- Closes the roof and back of a hollow welded tower, and stiffens it.
- Datum: x = 0 at the tower's front face, z = 0 at the floor, y = 0 in the middle.
- Front plate: rear face at x = -25. Base plate: top at z = 122.5.
- Side walls: inner faces at y = ±410. Their edge runs level at z = 2570 back to x = -440, slopes to x = -950, z = 1740, and then drops straight to z = 292.5, from where it flares out to x = -1010 at the base plate.
- Fitters must reach a drive 560 long and 280 across behind the front at z = 1920, and another on the base plate.
- Crane eyes M24 at x = -130, y = ±330 lift the 1.8 t tower; their threaded pads sit below the roof.
- A 12 mm cable enters at y = -170, z = 350, through a grommet for a 25 hole.
- Spatter and dust outside.
- Needed: 24 a year.

Roof, slope and back are one S235 sheet, 10 mm thick and 818 mm wide, with two bends. Three separate plates would need two more welds across the tower.

The sheet goes between the side walls, with its outer face 4 mm inside their edges, and deeper at their flared foot. That step gives the long welds a corner to lie in. A sheet just as wide as the 820 mm gap would jam between the welded walls. At 818 mm it leaves 1 mm a side for the welds to close.

Two windows of 610 × 690 mm give access, one in the middle of the slope and one low in the back, at z = 760. The 280 mm drive passes either of them. Six M6 threads round each window take a cover, and the corners have a 30 mm radius.

The crane eyes pass through 28 mm holes to the pads below. They stand 80 mm from the side walls, so their 9 kN each goes into the walls and hardly bends the roof. The brief puts them at x = -130, but the tower's centre of mass lies near x = -350, 220 mm behind that, so it would hang about 8° out of plumb and swing as it leaves the ground. The two holes are therefore at x = -350, where the roof is still level and has room for the 80 mm pads. The pads' designer is asked to move them back by the same 220 mm, and the lead engineer to put the new place in the brief.

The part in build123d (millimetres):

```python
"""Tower back, drawn on its side: x runs as in the datum, y is the height above the floor, and z points to the datum's -y."""

import math
from build123d import *

CLEAR = {3: 3.4, 4: 4.5, 5: 5.5, 6: 6.6, 8: 9, 10: 11, 12: 13.5, 16: 17.5, 20: 22, 24: 28}
SKIM = 2  # milled off the base plate's underside once the tower is welded
RUNNER_H = 60
LEAD_HOLE = 25
PLATE = 25  # thickness of the front plate and the base plate
BED_T = 20
LANE_FLOOR = 19.5
TRACK_FACE = BED_T + LANE_FLOOR
SLIDE_Z = TRACK_FACE + RUNNER_H - SKIM
SLIDE_TOP = SLIDE_Z + PLATE
BUTTON_LEAD_AT = (-170, 350)
TOWER_HALF = 430
TOWER_DEPTH = 950
TOWER_TOP = 2570
TOWER_ROOF = 440
TOWER_KNEE = 1740
TOWER_SIDE_T = 20
TOWER_SKIN_T = 10
WELD_GAP = 1  # from the sheet's edge to each side wall
HATCH_W, HATCH_L, DOOR_Z = 680, 760, 760
TOWER_EYE = (-350, 330)  # above the tower's centre of mass
ALONG_X = Plane.YZ  # sketch (y, z), depth x
ALONG_Y = Plane((0, 0, 0), (1, 0, 0), (0, 1, 0))  # sketch (x, -z), depth y
CENTRE = ((0, 0),)
CUT = Mode.SUBTRACT


def polar(r, angle):
    return r * math.cos(math.radians(angle)), r * math.sin(math.radians(angle))


def grid(xs, ys):
    return [(x, y) for x in xs for y in ys]


def both(half):
    return -half, half


def moved(points, x=0, y=0, angle=0):
    c, s = polar(1, angle)
    return [(x + c * p[0] - s * p[1], y + s * p[0] + c * p[1], *p[2:]) for p in points]


def rounds(x0, x1, y0, y1, r):
    """The corner circles of a rounded rectangle."""
    return [(x0 + r, y0 + r, r), (x1 - r, y0 + r, r), (x1 - r, y1 - r, r), (x0 + r, y1 - r, r)]


HATCH_BOLTS = grid(both(HATCH_W / 2 - 15), (15 - HATCH_L / 2, 0, HATCH_L / 2 - 15))


def outline(*points):
    """A face through the corners (x, y) or (x, y, radius)."""
    with BuildSketch() as face:
        Polygon(*[p[:2] for p in points], align=None)
        for x, y, r in (p for p in points if len(p) > 2):
            fillet(face.vertices().sort_by_distance((x, y, 0))[0], r)
    return face.sketch


def rect(x0, x1, y0, y1, r=0):
    return band(rounds(x0, x1, y0, y1, r)) if r else outline((x0, y0), (x1, y0), (x1, y1), (x0, y1))


def centred(w, h, r=0):
    return rect(*both(w / 2), *both(h / 2), r)


def band(circles, grow=0):
    """The face inside a band stretched anticlockwise round the circles (x, y, r)."""
    pairs = zip(circles, circles[1:] + circles[:1])
    normals = [math.degrees(math.atan2(b[1] - a[1], b[0] - a[0]) - math.acos((a[2] - b[2]) / math.dist(a[:2], b[:2]))) for a, b in pairs]
    arcs = []
    for k, (x, y, r) in enumerate(circles):
        turn = (normals[k] - normals[k - 1]) % 360
        arcs.append(moved([polar(r + grow, normals[k - 1] + turn * f) for f in (0, 0.5, 1)], x, y))
    with BuildSketch() as face:
        with BuildLine():
            for k, arc in enumerate(arcs):
                Line(arcs[k - 1][2], arc[0])
                ThreePointArc(*arc)
        make_face()
    return face.sketch


def folded(path, t, r):
    """The section of sheet t thick, bent to the inside radius r along a middle line."""
    ways = [(Vector(b) - Vector(a)).normalized() for a, b in zip(path, path[1:])]
    sides = {1: [], -1: []}
    for p, a, b in zip(path, ways[:1] + ways, ways + ways[-1:]):
        mitre, turn = Vector(-a.Y - b.Y, a.X + b.X) * (t / 2 / (1 + a.dot(b))), a.cross(b).Z
        for s, side in sides.items():
            side.append((p[0] + s * mitre.X, p[1] + s * mitre.Y) + ((r if s * turn > 0 else r + t,) if abs(turn) > 1e-9 else ()))
    return outline(*sides[-1], *sides[1][::-1])


def slab(face, a, b, on=Plane.XY, mode=Mode.ADD):
    extrude(on.offset(a) * face, amount=b - a, dir=on.z_dir, mode=mode)


def rod(d, a, b, points=CENTRE, on=Plane.XY, mode=Mode.ADD):
    with Locations(*[Location(on) * Pos(x, y, (a + b) / 2) for x, y in points]):
        Cylinder(d / 2, abs(b - a), mode=mode)


def holes(d, a, b, points=CENTRE, on=Plane.XY):
    rod(d, a, b, points, on, CUT)


def sloping(a, b, on=Plane.XY):
    """A plane on the line from a to b of a section drawn on a plane: its origin midway, y along the line, z to the line's right."""
    way = (Vector(b) - Vector(a)).normalized()
    return Plane(Location(on) * Location(Plane((Vector(a) + Vector(b)) / 2, (0, 0, -1), (way.Y, -way.X, 0))))


TOWER_INSIDE = TOWER_HALF - TOWER_SIDE_T
TOWER_PATH = [(-PLATE, TOWER_TOP - 9), (5 - TOWER_ROOF, TOWER_TOP - 9), (9 - TOWER_DEPTH, TOWER_KNEE - 3), (9 - TOWER_DEPTH, SLIDE_TOP)]
TOWER_FOLD = (TOWER_PATH, TOWER_SKIN_T, 15)
TOWER_HATCHES = [sloping(*TOWER_PATH[1:3]), sloping((TOWER_PATH[3][0], DOOR_Z + 1), (TOWER_PATH[3][0], DOOR_Z - 1))]

with BuildPart() as back:
    slab(folded(*TOWER_FOLD), *both(TOWER_INSIDE - WELD_GAP))
    for plane in TOWER_HATCHES:
        slab(centred(HATCH_W - 70, HATCH_L - 70, 30), *both(TOWER_SKIN_T), plane, CUT)
        holes(6, *both(TOWER_SKIN_T), HATCH_BOLTS, plane)
    holes(CLEAR[24], TOWER_TOP - 20, TOWER_TOP, grid(TOWER_EYE[:1], both(TOWER_EYE[1])), ALONG_Y)
    holes(LEAD_HOLE, -TOWER_DEPTH, 20 - TOWER_DEPTH, [(BUTTON_LEAD_AT[1], -BUTTON_LEAD_AT[0])], ALONG_X)  # for the 12 mm cable

result = back.part
```
